Where a quadcopter's leg meets its skid, a two-piece joint clamps both tubes. Design one piece that can serve as either half.

Datum: the skid's axis, y. The leg rises along z; the halves meet at x = 0.
- Skid: 8 mm tube with a 2.6 mm hole along x at its middle. Foam sleeves start 23 mm to each side.
- Leg: 14 mm tube. Its end is at z = 5.5 mm, and it has a 5 mm hole along x at z = 14 mm.
- The ground is 8.5 mm below the skid's axis, and the leg leans 20 degrees from vertical. The joint should not touch.
- A level landing brings 22 N upward on each side of the skid, 82 mm from the middle.
- Neither tube may turn or slide.
- M2.5 screws, tightened to 300 N, are in stock.
- 12,000 pieces a year.

Splitting the joint through both axes lets one mould make both halves: turned about the leg, the piece meets its twin. The seats lie open at the seam, so the mould needs no slides. The material is PA6-GF30.

The barrel round the skid is 44 mm long, just short of the sleeves, and 12 mm across. It clears the ground by more than 2 mm, including the tilted screw boss. The neck is 18 mm across and ends at z = 24, so it holds 18.5 mm of leg.

Two screws close the ears beside the neck. A third goes through the skid's hole, so it clamps and pins that tube. A 4.9 mm peg in each half enters the leg. The halves stand 1.2 mm apart so that the screws squeeze the tubes. Pads on the ears leave 0.6 mm and meet if someone overtightens. Every screw pocket is a 5.2 mm hexagon that takes either a head or a nut, which keeps the halves alike.

CAD program (FreeCAD, mm):

```python
"""Tee half. One half, on the +x side of the seam; the skid's axis is y. Turned about z it is the other half."""

import math

import FreeCAD as App
import Part
from FreeCAD import Vector

DRAFT = 1
LEAD_IN = 0.5
BLEND = 1
SCREW_HOLE = 2.7
HEAD_EDGE = 0.2
NUT_POCKET = 5.2  # across flats
STRUT_D = 14
SKID_D = 8
PIN_PLAY = 0.1
TUBE_PEG_H = 1.2  # how far the peg stands out of the leg's seat
TEE_D, TEE_L, TEE_GAP = 12, 44, 1.2
NECK_D, NECK_FOOT, NECK_TOP = 18, 11, 24
TEE_STOP = 5.5  # shoulder for the strut
EAR_Y, EAR_Z, EAR_R, EAR_FACE, EAR_BLEND = 11, 18, 4.5, 6.5, 1.2
WAIST_R, WAIST_FACE = 4, 7  # boss of the screw through the skid
TEE_SEAT = 5.3  # floors of the pockets for heads and nuts, from the seam
EAR_GAP = 0.6  # between the ears' pads, which meet if the screws are overtightened
TEE_PEG_Z, TEE_PEG_HOLE = 14, 5
X, Y, Z = Vector(1, 0, 0), Vector(0, 1, 0), Vector(0, 0, 1)
SLOPE = math.tan(math.radians(DRAFT))


def tube_peg(hole, tube_d):
    """A peg that stands in a tube's seat, along z from the tube's axis, and enters its cross hole."""
    foot = tube_d / 2 - TUBE_PEG_H
    peg = Part.makeCylinder((hole - PIN_PLAY) / 2, 2 * TUBE_PEG_H, Vector(0, 0, foot))
    return peg.makeChamfer(HEAD_EDGE, [e for e in peg.Edges if e.BoundBox.ZMax < foot + 0.1])


def tee_rooms():
    """The seats for skid and strut, with their lead-ins and the peg that enters the strut."""
    r, end = SKID_D / 2, TEE_L / 2
    skid = Part.makeCylinder(r, TEE_L, Vector(0, -end, 0), Y)
    skid_leads = [
        Part.makeCone(r + LEAD_IN, r, LEAD_IN, Vector(0, -end, 0), Y),
        Part.makeCone(r + LEAD_IN, r, LEAD_IN, Vector(0, end, 0), -Y),
    ]
    r = STRUT_D / 2
    strut = Part.makeCylinder(r, NECK_TOP - TEE_STOP, Vector(0, 0, TEE_STOP))
    strut_lead = Part.makeCone(r, r + LEAD_IN, LEAD_IN, Vector(0, 0, NECK_TOP - LEAD_IN))
    rooms = skid.multiFuse(skid_leads + [strut, strut_lead]).removeSplitter()
    peg = tube_peg(TEE_PEG_HOLE, STRUT_D)
    peg.Placement = App.Placement(Vector(0, 0, TEE_PEG_Z), App.Rotation(Y, 90))
    return rooms.cut(peg)


def ear_outline(x, r):
    """The outline around both ears, at x."""
    top, bottom = EAR_Z + r, EAR_Z - r
    return Part.Wire([
        Part.LineSegment(Vector(x, EAR_Y, top), Vector(x, -EAR_Y, top)).toShape(),
        Part.Arc(Vector(x, -EAR_Y, top), Vector(x, -EAR_Y - r, EAR_Z), Vector(x, -EAR_Y, bottom)).toShape(),
        Part.LineSegment(Vector(x, -EAR_Y, bottom), Vector(x, EAR_Y, bottom)).toShape(),
        Part.Arc(Vector(x, EAR_Y, bottom), Vector(x, EAR_Y + r, EAR_Z), Vector(x, EAR_Y, top)).toShape(),
    ])


def hexagon(x, y, z, flats, turn):
    """A hexagon across the x axis, with a corner turned from +y towards +z."""
    r = flats / 2 / math.cos(math.radians(30))
    angles = [math.radians(turn + 60 * i) for i in range(6)]
    points = [Vector(x, y + r * math.cos(a), z + r * math.sin(a)) for a in angles]
    return Part.makePolygon(points + points[:1])


ears = [(EAR_Y, EAR_Z), (-EAR_Y, EAR_Z)]

# Neck, with the ears blended into it
foot_h = TEE_STOP - BLEND
neck = Part.makeCone(NECK_FOOT / 2, NECK_D / 2, foot_h)
neck = neck.fuse(Part.makeCylinder(NECK_D / 2, NECK_TOP - foot_h, Vector(0, 0, foot_h)))
face_r = EAR_R - EAR_FACE * SLOPE
ear_bar = Part.makeLoft(
    [ear_outline(-EAR_FACE, face_r), ear_outline(0, EAR_R), ear_outline(EAR_FACE, face_r)], True, True
)
tee = neck.fuse(ear_bar).removeSplitter()
roots = [
    e for e in tee.Edges
    if all(abs(math.hypot(v.X, v.Y) - NECK_D / 2) < 0.001 and abs(v.Z - EAR_Z) < EAR_R + 0.1 for v in e.Vertexes)
]
tee = tee.makeFillet(EAR_BLEND, roots)

# Barrel, with a boss for the screw through the skid
barrel = Part.makeCylinder(TEE_D / 2, TEE_L, Vector(0, -TEE_L / 2, 0), Y)
boss = Part.makeCone(WAIST_R, WAIST_R - WAIST_FACE * SLOPE, WAIST_FACE, Vector(0, 0, 0), X)
tee = tee.fuse(barrel).removeSplitter()
tee = tee.fuse(boss).removeSplitter()
tee = tee.common(Part.makeBox(TEE_L, 2 * TEE_L, 2 * TEE_L, Vector(TEE_GAP / 2, -TEE_L, -TEE_L)))

# Pads on the seam
pads = [
    Part.makeCylinder(EAR_R - LEAD_IN, (TEE_GAP - EAR_GAP) / 2, Vector(EAR_GAP / 2, y, z), X)
    for y, z in ears
]
tee = tee.multiFuse(pads).removeSplitter()
tee = tee.cut(tee_rooms())

# Each pocket takes a screw's head or a nut
pocket_h = NECK_D / 2
for turn, places in ((30, ears), (0, [(0, 0)])):
    for y, z in places:
        floor = hexagon(TEE_SEAT, y, z, NUT_POCKET, turn)
        mouth = hexagon(TEE_SEAT + pocket_h, y, z, NUT_POCKET + 2 * pocket_h * SLOPE, turn)
        tee = tee.cut(Part.makeLoft([floor, mouth], True, True))
        tee = tee.cut(Part.makeCylinder(SCREW_HOLE / 2, NECK_D, Vector(0, y, z), X))

result = tee.removeSplitter()
Part.show(result)
```
